Design the housing for a switch's detent. Datum: shaft axis and front mouth, depths rearward.

Inside, a star wheel of 9.1 mm radius turns with its mid-plane at depth 4.45. It is 4 mm thick and has two opposite arms, 3 mm wide, reaching 11.8 mm. They must stop with their axis at 135° and at 45°, under 2.5 N m. Sliders 8.6 mm square move along ±x. Their 6.7 mm springs push 21 N outward at x = ±17.4. The hub has a thrust face at depth 8.7 and a 12 mm journal behind it.

A steel plate closes the mouth, held by 2.9 mm thread-forming screws at (0, ±15.5). The first contact deck, 44 x 39 mm with a bore of 16.5 mm at its front, begins at depth 16. Its two posts, 4.5 mm thick and 6 mm long, enter you at (-18.7, 6.5) and (18.7, -6.5), and take 2.2 mm screws from the front. Its sides have latch channels 12.6 mm wide, open at its front, with floors at x = 20.5 and -20.5, centred on y = 2.5 and -2.5 respectively.

It sits beside 400 V parts. Quantity: 100,000 yearly.

One moulding in flame-retardant, glass-filled polyamide has to guide, stop and insulate. It is a 38 mm drum, 16 mm long, with a 1 mm flange that closes the deck. A spigot 1.5 mm long enters the deck's bore with 0.1 mm of play a side.

The slider guides are 9 mm wide at the mouth, which leaves 0.2 mm a side, and narrow with the draft. The springs bear on the outer wall, about 1.4 mm thick there, and ramps at the mouth lead them onto it as the filled detent is pushed in.

Each stop arm meets a rib between radii of 9.5 and 11.8 mm. The force is 2.5 N m / (2 x 10.6 mm) = 118 N. On about 8 mm² that is 15 MPa. The ribs run into the guide walls close behind the contact, which support them.

A 12.3 mm bearing carries the hub. Ribs outside the drum hold the tie screws, and sleeves in them fit over the deck's posts. All hollows open to front or rear, so the mould needs no side core.

CAD program (CadQuery, mm):

```python
"""Detent housing. Z runs forward from the face on the deck; the mouth is at Z = 16, so depth = 16 - Z."""

from math import radians, tan
import cadquery as cq

DRAFT = 0.5
WALL = 1.2
FIT = 0.05
PLAY = 0.2
RUN = 0.3
SIDES = (-1, 1)
INDEX, DECKS = 45, 3  # degrees between positions; one deck closes at each
TRAVEL = INDEX * (DECKS - 1)
PILOT = 2.3
BOSS_D = 6.2
FIXING_Y = 15.5
FIXINGS = [(0, FIXING_Y), (0, -FIXING_Y)]
TIE_X = 18.7
TIE_Y = 6.5
TIE_D = 2.2
TIES = [(-TIE_X, TIE_Y), (TIE_X, -TIE_Y)]
POST_D, POST_L = 4.5, 6  # the tie screws end in these posts, well ahead of the arc chambers
HOUSING_D, HOUSING_L, HOUSING_WALL, HOUSING_FLANGE, HOUSING_DRAFT, RIB_D = 38, 16, 1.6, 1, 0.7, 6.2
WHEEL_ROOM = 9.5
ARM_W, ARM_R, ARM_AT = 3, 11.8, 90 + TRAVEL / 2  # the wheel's two stop arms
HUB_REAR = 12
ROLLER_X = 7.8
SLIDER_W = 8.6
SLIDER_WEB = 1.8
DETENT_DEPTH = SLIDER_W + RUN
DETENT_SEAT = HOUSING_D / 2 - HOUSING_WALL
DETENT_SPRING = dict(wire=0.75, outer=6.7, active_coils=4, free_length=11.3, fitted_length=DETENT_SEAT - ROLLER_X - SLIDER_WEB)
BLOCK_W = 44
BLOCK_H = 39
CHANNEL_X = 20.5
LATCH_Y = 2.5
LATCH_W = 12.2
CAM_R = 8
BORE_R = CAM_R + 0.4


def polar(x, y, angle):
    """The place of a point in a frame turned about the axis."""
    return cq.Location((0, 0, 0), (0, 0, 1), angle) * cq.Location((x, y, 0))


def circles(places, diameter, z=0):
    return cq.Workplane("XY", origin=(0, 0, z)).pushPoints(places).circle(diameter / 2)


guide, stop = SLIDER_W / 2 + PLAY, ARM_W / 2 + DETENT_DEPTH * tan(radians(DRAFT))

# this flange closes the first deck
housing = (
    cq.Workplane("XY")
    .rect(BLOCK_W - 0.6, BLOCK_H - 0.6)
    .extrude(HOUSING_FLANGE)
    .faces(">Z")
    .edges()
    .chamfer(0.7)
)
housing = housing.cut(
    cq.Workplane("XY")
    .pushPoints([(side * (CHANNEL_X + BLOCK_W) / 2, side * LATCH_Y) for side in SIDES])
    .rect(BLOCK_W - CHANNEL_X, LATCH_W + 2 * PLAY)
    .extrude(HOUSING_FLANGE)
)
housing = housing.union(cq.Workplane("XY").circle(HOUSING_D / 2).extrude(HOUSING_L, taper=HOUSING_DRAFT))

# ribs for the tie screws
housing = housing.union(circles(TIES, RIB_D).extrude(HOUSING_L, taper=2 * DRAFT))

# slider guides, spring seats, stop ribs and screw bosses stay
stops = [
    (side, end + turn)
    for side, end in zip(SIDES, (ARM_AT - TRAVEL, ARM_AT))
    for turn in (0, 180)
]
cavity = (
    cq.Sketch()
    .circle(DETENT_SEAT)
    .rect(HOUSING_D, 2 * (guide + WALL), mode="s")
    .push(TIES)
    .circle(RIB_D / 2, mode="s")
    .reset()
    .push([polar(HOUSING_D / 2, side * (stop + HOUSING_WALL / 2), angle) for side, angle in stops])
    .rect(HOUSING_D, HOUSING_WALL, mode="s")
    .reset()
    .push([polar(ARM_R / 2, 0, angle) for side, angle in stops])
    .rect(ARM_R, 2 * stop)
    .reset()
    .circle(WHEEL_ROOM)
    .rect(2 * DETENT_SEAT + 0.1, 2 * guide)
    .push([(x, y * 1.2) for x, y in FIXINGS])
    .slot(FIXING_Y * 0.4, BOSS_D, 90, mode="s")
    .reset()
    .clean()
)
depth = HOUSING_L - HOUSING_WALL
for face in cavity:
    rim = face.outerWire()
    floor = rim.offset2D(-depth * tan(radians(DRAFT)), "intersection")[0]
    pocket = cq.Solid.makeLoft(
        [rim.moved(cq.Location((0, 0, HOUSING_L))), floor.moved(cq.Location((0, 0, HOUSING_WALL)))]
    )
    housing = housing.cut(cq.Workplane(obj=pocket))

# ramps that lead the springs onto their seats
ramp = DETENT_SEAT + WALL / 2
ramp_end = ramp - 2 / tan(radians(70))
housing = housing.cut(
    cq.Workplane("XZ")
    .polyline([(-ramp, HOUSING_L), (ramp, HOUSING_L), (ramp_end, HOUSING_L - 2), (-ramp_end, HOUSING_L - 2)])
    .close()
    .extrude(DETENT_SPRING["outer"] / 2, both=True)
)

# bearing, rails under the sliders, and sleeves for the first deck's posts
bearing = (
    cq.Sketch()
    .circle(HUB_REAR / 2 + HOUSING_WALL)
    .push(TIES)
    .circle((RIB_D - RUN) / 2)
    .reset()
    .rect(2 * DETENT_SEAT + 1, 2)
    .clean()
)
housing = housing.union(
    cq.Workplane("XY").placeSketch(bearing).extrude(HOUSING_L - DETENT_DEPTH, taper=DRAFT)
)

# spigot
housing = housing.union(cq.Workplane("XY").circle(BORE_R - 0.25).extrude(-1.5))

housing = housing.cut(
    circles([(0, 0)], HUB_REAR + RUN, HOUSING_L - DETENT_DEPTH).extrude(-HOUSING_L, taper=DRAFT)
)
housing = housing.cut(circles(TIES, POST_D + 2 * FIT).extrude(POST_L, taper=2 * DRAFT))
housing = housing.cut(circles(TIES, TIE_D + 0.6, HOUSING_L).extrude(-HOUSING_L, taper=DRAFT))
housing = housing.cut(
    circles(FIXINGS, PILOT + 0.1, HOUSING_L).extrude(HOUSING_WALL - HOUSING_L, taper=DRAFT)
)

result = housing
```
